- Closes the battery bay in a toy drone's belly; opened by thumb, without tools, at every charge.
- Datum: opening's front edge y = 0, centreline x = 0, inner face of the belly z = 0.
- Opening: 28 x 71 mm, corner radius 1.5, in a floor 1 mm thick.
- Above the floor, the bay's end walls have gaps 2.6 mm deep: two at the rear, 5.8 mm wide at x = ±8, and one at the front, 15.8 mm wide.
- Cell: 25.5 x 48 x 8 mm, 18 g, lying on the door and pressed down by a foam pad. The front 17 mm of the bay holds plugs, whose wires may move.
- Ribs on the bay's sides stand in to x = ±13 and end at z = 3.5.
- Must stay shut in a hard landing.
- 100,000 a year.

A loose screw or a separate spring would soon be lost, so the door latches by its own elasticity. It is one ABS moulding, 1 mm thick to lie flush, with 0.15 mm of play round the edge.

Two tabs hook over the floor at the rear by 1.15 mm. At the front a barb overlaps it by 0.7 mm and must bend back that far. A leg rooted in the plate would have its barb at the root and couldn't bend. A hairpin puts 7.3 mm between crown and barb, so the strain is at most 1.5 x 1 x 0.7 / 7.3² = 2.0 %. The latch is 14 mm wide, and a tab 1 mm proud of the belly gives the thumb a grip.

Ribs 3.5 mm high run along both sides. They stiffen the long plate against the foam, and they land on the bay's ribs, so the door can't be pushed in too far. They also leave 0.2 mm beside the cell.

The model, in CadQuery:

```python
"""Battery door. Here the opening's front edge lies at y = -18.5, and the inner face of the belly at z = -11."""

import cadquery as cq

FINE = 0.6  # draft of posts, ribs and cored holes
SHUT = 3  # draft of an edge at which the halves of a mould shut on each other
CORNER = 0.5
BELLY = -12
FLOOR = 1
BAY_X = 14
BAY_Y = (-18.5, 52.5)
DOOR_PLAY, DOOR_TAB_X, DOOR_TAB_W, DOOR_TAB_L, LATCH_W, LATCH_H, LATCH_T, LATCH_LOOP = 0.15, 8, 5, 1.3, 14, 8.5, 1, 3.8
BARB, BARB_PLAY, THUMB_H, DOOR_RIB = 0.7, 0.15, 1, (0.9, 3.5)


def latch_profile():
    """The door's latch in y and z: a hairpin spring with a barb over the shell's floor."""
    front, top, crown = BAY_Y[0] + DOOR_PLAY, BELLY + FLOOR, BELLY + LATCH_H
    root, barb = front + LATCH_LOOP, BAY_Y[0] - BARB
    return [(root + 0.1, top), (root - 0.05, crown - 0.7), (root - 0.75, crown), (front + 1, crown), (front + 0.3, crown - 0.7), (front + 0.1, top + 2.1), (barb, top + BARB_PLAY + 0.3),
            (barb, top + BARB_PLAY), (front, top + BARB_PLAY), (front, BELLY), (front + LATCH_T, BELLY), (front + LATCH_T + 0.35, crown - LATCH_T), (root - LATCH_T - 0.1, crown - LATCH_T), (root - LATCH_T + 0.05, top)]


front, back, top = BAY_Y[0] + DOOR_PLAY, BAY_Y[1] - DOOR_PLAY, BELLY + FLOOR
middle = sum(BAY_Y) / 2
rib_x = BAY_X - DOOR_PLAY - DOOR_RIB[0] / 2
rib_length = BAY_Y[1] - BAY_Y[0] - 6


def inside_corner(edge):
    """The sharp inside edges at the feet of the ribs, tabs and latch, and under the latch's crown."""
    x, y, z = edge.Center().toTuple()
    x = abs(x)
    if abs(z - (BELLY + LATCH_H - LATCH_T)) < 0.01:
        return x < 0.01
    if abs(z - top) > 0.01:
        return False
    rib = abs(x - rib_x) < DOOR_RIB[0] / 2 + 0.05 and x < BAY_X - DOOR_PLAY - 0.05 and abs(y - middle) < rib_length / 2 + 0.05
    tab = abs(x - DOOR_TAB_X) < DOOR_TAB_W / 2 + 0.05 and back - DOOR_TAB_L - 0.05 < y < back - 0.1
    latch = x < LATCH_W / 2 and front + LATCH_LOOP - LATCH_T + 0.1 < y < front + LATCH_LOOP + 0.15
    return rib or tab or latch


plate = (
    cq.Workplane("XY", origin=(0, middle, BELLY))
    .box(2 * (BAY_X - DOOR_PLAY), back - front, FLOOR, centered=(True, True, False))
    .edges("|Z")
    .fillet(1.5 - DOOR_PLAY)
)
notch = (
    cq.Workplane("XY", origin=(0, front, BELLY))
    .rect(LATCH_W + 2, 2 * (LATCH_LOOP - LATCH_T + 0.05))
    .extrude(FLOOR)
)
tabs = (
    cq.Workplane("XY", origin=(0, back, top))
    .pushPoints([(DOOR_TAB_X, 0), (-DOOR_TAB_X, 0)])
    .rect(DOOR_TAB_W, 2 * DOOR_TAB_L)
    .extrude(1)
)
ribs = (
    cq.Workplane("XY", origin=(0, middle, top))
    .pushPoints([(rib_x, 0), (-rib_x, 0)])
    .rect(DOOR_RIB[0], rib_length)
    .extrude(DOOR_RIB[1], taper=FINE)
)
flanks = cq.Workplane("XY", origin=(0, front, BELLY)).rect(LATCH_W, 12).extrude(10, taper=SHUT)
latch = cq.Workplane("YZ").polyline(latch_profile()).close().extrude(LATCH_W, both=True).intersect(flanks)
# the thumb draws the latch back by this tab
thumb = (
    cq.Workplane("XY", origin=(0, front + LATCH_T / 2, BELLY - THUMB_H))
    .rect(LATCH_W, LATCH_T)
    .extrude(THUMB_H)
)

door = plate.cut(notch).union(tabs).union(ribs).union(latch).union(thumb)
result = door.edges().filter(inside_corner).fillet(CORNER)
```
